The carrier of a mobile robot is closed on top by a plate that lies on a steel ring, with a cabinet's sill 3 mm above that ring. From the centre, in mm: covers surround it, 1056 x 706 inside, corners R38. M6 cabinet bolts pass at (±335, ±80), (±335, ±250), (511, 140) and (511, 315), and 6 mm dowels at (±335, 0). M4 screws hold it at (±150, ±328). Nuts 11 across hang from the sill at (-245, ±150) and (185, ±150). A cable loom with a 70 mm grommet rises at (260, 0). Hands must reach electrics centred at (115, ±257) and (±427, -125), under removable lids 374 x 116, the last two turned square. 100 a year; dry rooms.

With 3 mm between ring and sill, a 3 mm plate fills the joint and the cabinet bolts clamp straight through it. In aluminium 5052-H32 the blank weighs 6 kg; in steel it would be over 17. A laser cuts it in one setting.

The outline is 1055 by 705 mm, which leaves 0.5 mm to the covers all round.

The dowels locate the cabinet on the ring, not on this plate, so their holes are 8 mm and the bolts' 7.6. The hanging nuts get 14 mm holes.

Each service window is 340 by 106 mm, so its lid overlaps by 17 mm at the ends and 5 mm along the sides. Straight from the laser, the windows' edges would cut the hands that reach through, so they are broken by 0.3 mm on both faces before the nuts are pressed in. The lids' screws stand 179 mm either side of the middle, in 5.4 mm holes for M4 clinch nuts, because threads in 3 mm of soft aluminium would wear out.

CAD program (build123d, mm):

```python
"""Top plate."""

from build123d import *

LENGTH, WIDTH, CORNER = 1060, 710, 40
COVER_T = 2
LID_T = 3
EDGE_BREAK = 0.3  # on the cut edges that a hand meets
POST_X = 335
MODULE_BOLTS, ARM_END_BOLTS = [(x, y) for x in (-POST_X, POST_X) for y in (-250, -80, 80, 250)], [(511, 140), (511, 315)]
LID_SCREWS = [(x, y) for x in (-150, 150) for y in (-328, 328)]
LOOM_HOLE, LOOM_D = (260, 0), 70
MODULE_DOWELS = [(-POST_X, 0), (POST_X, 0)]
BAY_X, BAY_Y, BAY_MIDDLE = 427, 257, 115  # the bays for the electrics, at the ends and along the sides
SERVICE_WINDOW = (340, 106)
SERVICE_SCREWS = [(-179, 0), (179, 0)]
SERVICE_AT = [(BAY_MIDDLE, way * BAY_Y, 0) for way in (-1, 1)] + [(way * BAY_X, -125, 90) for way in (-1, 1)]  # x, y, turn
CONTROLLER_X = -30
CONTROLLER_HOLES = (430, 300)
CLEAR = {2.5: 2.9, 3: 3.4, 4: 4.5, 5: 5.5, 6: 6.6, 8: 9, 10: 11}
CLINCH = {4: (5.4, 7.9, 2), 5: (6.4, 8.7, 2), 6: (8.7, 11, 4)}  # self-clinching nuts: hole, body, height
CUT = Mode.SUBTRACT


def grid(length, width, at=(0, 0)):
    return [(at[0] + i * length / 2, at[1] + j * width / 2) for i in (-1, 1) for j in (-1, 1)]


def rounds(d, low, high, spots=((0, 0),), on=Plane.XY, mode=Mode.ADD):
    with Locations(on.offset((low + high) / 2)), Locations(*spots):
        Cylinder(d / 2, abs(high - low), mode=mode)


def holes(d, low, high, spots=((0, 0),), on=Plane.XY):
    rounds(d, low, high, spots, on, CUT)


def blocks(length, width, low, high, spots=((0, 0),), on=Plane.XY, radius=0, mode=Mode.ADD):
    with BuildSketch(on.offset(low)) as sketch:
        with Locations(*spots):
            RectangleRounded(length, width, radius) if radius else Rectangle(length, width)
    extrude(sketch.sketch, high - low, dir=on.z_dir, mode=mode)


def plan(inset, low, high, mode=Mode.ADD):
    """The body's outline, drawn in by inset."""
    blocks(LENGTH - 2 * inset, WIDTH - 2 * inset, low, high, radius=CORNER - inset, mode=mode)


def service_seats():
    return [Location((x, y, 0), (0, 0, turn)) for x, y, turn in SERVICE_AT]


def service_screws():
    return [tuple((seat * Pos(*spot)).position)[:2] for seat in service_seats() for spot in SERVICE_SCREWS]


def controller_bolts():
    return grid(*CONTROLLER_HOLES, (CONTROLLER_X, 0))


with BuildPart() as part:
    plan(COVER_T + 0.5, 0, LID_T)
    holes(CLEAR[6] + 1, 0, LID_T, MODULE_BOLTS + ARM_END_BOLTS)
    holes(CLEAR[4] + 0.5, 0, LID_T, LID_SCREWS)
    holes(LOOM_D, 0, LID_T, [LOOM_HOLE])
    holes(CLINCH[6][1] + 3, 0, LID_T, controller_bolts())
    holes(8, 0, LID_T, MODULE_DOWELS)
    for seat in service_seats():
        blocks(*SERVICE_WINDOW, 0, LID_T, on=Plane(seat), radius=10, mode=CUT)
    windows = [wire for face in part.faces().filter_by(Plane.XY) for wire in face.inner_wires() if len(wire.edges()) > 1]  # a round hole has one edge
    chamfer([edge for wire in windows for edge in wire.edges()], EDGE_BREAK)
    holes(CLINCH[4][0], 0, LID_T, service_screws())

result = part.part
```
